Two bearings, 32 mm across, sit in the bore of a square aluminium housing, 44 mm wide, with their outer rings 2.00 mm below its end face; this piece must clamp those rings harder than the screw's peak thrust of 2,040 N. Measured from the same face and the bore's axis, the housing has M4 threads on a 33 mm square, a 20 mm rotating collar reaches 4 mm out, and a 28x4 lip seal has to be held round it to keep grease in and dust out. A carriage passes 23.5 mm above the axis, and a nut housing comes to 21 mm from the face, of which 9 mm must stay free for buffer travel, screw heads included. The yearly need is 400.

Screw torque is a poor way to set a bearing clamp, so the length of the spigot sets it. The spigot is ground 0.02 mm longer than its room. That room is 2.00 mm only nominally, since bearing widths alone vary by several hundredths; so each is measured with its own bearings and spacers in, and the spigot is ground to suit and stays with that housing. The flange is then pulled down until it seats on the housing, and the rings get about 5 kN, an estimate to be tested.

Warmth sets the size of that nip. Over the bore's 22 mm the aluminium outgrows the steel by 22 x 0.0000115 x 20 = 0.005 mm in 20 degrees, which leaves about 3.7 kN, 1.7 kN more than the peak thrust, to be tested likewise. A nip of 0.01 mm would give about 2.5 kN cold but only 1.2 kN warm, 0.8 kN short of the peak thrust.

That grinding is why the piece is C45 and not aluminium, which clogs the wheel. It is milled first, with spigot and seal seat in one set-up, and blackened at the end.

The flange is 6 mm thick. With 4 mm screw heads the whole stands 10 mm out, inside the 12 mm allowed. It is 44 mm square like the housing, so it passes 1.5 mm under the carriage. The seal's seat is 4.5 mm deep and opens toward the bearings; behind it a 24 mm eye clears the collar by 2 mm all round.

The part in build123d (millimetres):

```python
"""Bearing retainer. Its spigot clamps the outer rings and holds the lip seal; its flange stands on z = 0"""

from build123d import *

CLEAR = {3: 3.4, 4: 4.5, 5: 5.5, 6: 6.6, 8: 9}  # ISO 273 medium
BEARING_D = 32
RING_PLAY = 0.05
SEAL_D = 28
SEAL_SEAT = 4.5
SEAL_EYE = 24
RETAINER_T, RETAINER_SPIGOT, RETAINER_HOLES, RETAINER_R = 6, 2, 33, 4
RETAINER_NIP = 0.02  # the spigot is ground this much longer than its room: the flange seats on the housing, and the rings get about 5 kN cold and 3.7 kN warm
BOSS_W = 44
HIGH = (Align.CENTER, Align.CENTER, Align.MAX)
DOWN = (0, 0, -1)


def facing(way, x, y, z):
    """A place whose z axis points that way, out of the work."""
    return Plane(origin=(x, y, z), z_dir=way).location


def retainer_outline():
    with BuildSketch() as outline:
        RectangleRounded(BOSS_W, BOSS_W, RETAINER_R)
    return outline.sketch


with BuildPart() as retainer:
    extrude(retainer_outline(), amount=RETAINER_T)
    Cylinder(BEARING_D / 2 - RING_PLAY, RETAINER_SPIGOT + RETAINER_NIP, align=HIGH)
    with Locations(facing(DOWN, 0, 0, -RETAINER_SPIGOT)):  # the seal's seat, H8
        CounterBoreHole(SEAL_EYE / 2, SEAL_D / 2, SEAL_SEAT)
    with GridLocations(RETAINER_HOLES, RETAINER_HOLES, 2, 2):
        Hole(CLEAR[4] / 2)

result = retainer.part
```
